A drone's arms unscrew for transport. This is the fixed half of the coupling for the anticlockwise rotors. z runs outward from the shoulder at the body's edge, and angles run about z from the underside.

- Spar: tube with a 47 mm bore, ending at z = -3. Its pin is at z = -30, at 88.5°, because the arm sits turned 1.5° from square.
- Arm: nose 53.95 mm across and 50 mm long, with a seal ring at z = 41. Its 59 mm flange seats at z = 63. The nose is bored 46 mm to clear the connector, and slotted from its tip: 5.2 mm wide to z = 29 for each M4 screw, and 4.1 mm wide to z = 37 for the pin.
- Clamping sleeve: M62 × 2 thread, starting at z = 39.
- Connector: 37.6 mm across, from z = -3 to 25, floating on M4 screws at z = 16, 90° and 270°.
- A 4 mm pin at z = 34, 25°, must stop a wrong arm.
- Load: 364 N across the arm, 854 mm beyond the shoulder.
- Rain, and frequent coupling by hand. 160 a year.

Everything here is round and concentric, so it is turned from thick 6061-T6 tube, then drilled. The thread is hard anodised against galling.

The spigot is 46.6 mm across and 53 mm long, which leaves 0.2 mm for adhesive in the spar. At the shoulder its wall is 4.3 mm with an R3 fillet: 364 × 854 / 5,542 = 56 MPa before the notch is counted. Toward the tip the bore widens from 38 to 43 mm, so the load passes into the bond gradually.

The arm's nose enters a 54.05 mm bore, 51 mm deep. It therefore bottoms on the flange's face and not on its tip. The thread lies between two 59 mm reliefs.

The M4 holes carry the connector, which has 0.2 mm of float all round in the 38 mm bore. The index pin's hole is at 25°. These three holes open inboard of the arm's seal ring, where rain can creep past a dry screw or pin to the contacts, so all three are sealed. Each screw gets neutral-cure silicone on the 4 mm of thread under its head only: the connector stays free to float, and the screw still comes out. The silicone is renewed each time. The pin is pressed in from outside with epoxy on its outer end only, so that none reaches the arm's slot, which has just 0.05 mm to spare on each side of the pin. The spar pin's hole is drilled at 88.5° instead of 90°, which sets the 1.5° turn.

The part in CadQuery (millimetres):

```python
"""Root ferrule."""

import math
import cadquery as cq

SIDES = (1, -1)
BREAK = 0.5  # lead-in chamfer on turned ends and bores
PIN_D = 4
CANT = 1.5  # each rotor leans about its arm so that its thrust helps its yaw torque
MOUTH_D = 62
THREAD_D = 62
ROOT_SPIGOT, ROOT_SPIGOT_D, ROOT_BORE, ROOT_FLOOR = 53, 46.6, 38, 12
ROOT_FILLET, FLOOR_FILLET, ROOT_TIP_BORE, ROOT_TAPER_END = 3, 1, 43, -8  # the shoulder sees 150 MPa at peak thrust and 72 in hover, notch included
BAND_L, RELIEF_L, RELIEF_D, FERRULE_L, SOCKET_BORE = 37, 4, 59, 63, 54.05
THREAD_PILOT, ROOT_PIN_AT = 4, -30
KEY_AT = 16
INDEX_AT = 34
INDEX_ANGLE = 25


def sin(degrees):
    return math.sin(math.radians(degrees))


def cos(degrees):
    return math.cos(math.radians(degrees))


def radial(z, degrees):
    """The plane on a round piece's axis at that height, with its normal pointing out at that angle."""
    return cq.Plane(origin=(0, 0, z), xDir=(0, 0, 1), normal=(cos(degrees), sin(degrees), 0))


def side_hole(z, degrees, d, reach):
    """The cutter for a hole through one wall of a round piece."""
    return cq.Workplane(radial(z, degrees)).circle(d / 2).extrude(reach)


THREAD_END = FERRULE_L - THREAD_PILOT
ROOT_FERRULE_OUT = [(ROOT_SPIGOT_D / 2 - BREAK, -ROOT_SPIGOT), (ROOT_SPIGOT_D / 2, BREAK - ROOT_SPIGOT), (ROOT_SPIGOT_D / 2, 0), (MOUTH_D / 2 - BREAK, 0), (MOUTH_D / 2, BREAK),
                    (MOUTH_D / 2, BAND_L), (RELIEF_D / 2, BAND_L), (RELIEF_D / 2, BAND_L + RELIEF_L), (THREAD_D / 2, BAND_L + RELIEF_L), (THREAD_D / 2, THREAD_END - (THREAD_D - RELIEF_D) / 2),
                    (RELIEF_D / 2, THREAD_END), (RELIEF_D / 2, FERRULE_L)]
ROOT_FERRULE_IN = [(ROOT_TIP_BORE / 2, -ROOT_SPIGOT), (ROOT_BORE / 2, ROOT_TAPER_END), (ROOT_BORE / 2, ROOT_FLOOR - BREAK), (ROOT_BORE / 2 + BREAK, ROOT_FLOOR), (SOCKET_BORE / 2, ROOT_FLOOR),
                   (SOCKET_BORE / 2, FERRULE_L - 2), (SOCKET_BORE / 2 + 0.7, FERRULE_L)]
hand = 1

ferrule = (
    cq.Workplane("XZ")
    .polyline(ROOT_FERRULE_OUT + ROOT_FERRULE_IN[::-1])
    .close()
    .revolve(360, (0, 0, 0), (0, 1, 0))
)
for d, z, radius in ((ROOT_SPIGOT_D, 0, ROOT_FILLET), (SOCKET_BORE, ROOT_FLOOR, FLOOR_FILLET)):
    ferrule = (
        ferrule.edges("%CIRCLE")
        .filter(lambda e: math.dist((e.radius(), e.Center().z), (d / 2, z)) < 0.01)
        .fillet(radius)
    )
for s in SIDES:  # M4 for the two screws that carry the socket, sealed with silicone under their heads
    ferrule = ferrule.cut(side_hole(KEY_AT, 90 * s, 4, MOUTH_D))
ferrule = ferrule.cut(side_hole(INDEX_AT, INDEX_ANGLE * hand, PIN_D, MOUTH_D))  # the pin is sealed with epoxy at its outer end
ferrule = ferrule.cut(side_hole(ROOT_PIN_AT, 90 - CANT * hand, PIN_D, MOUTH_D))

result = ferrule
```
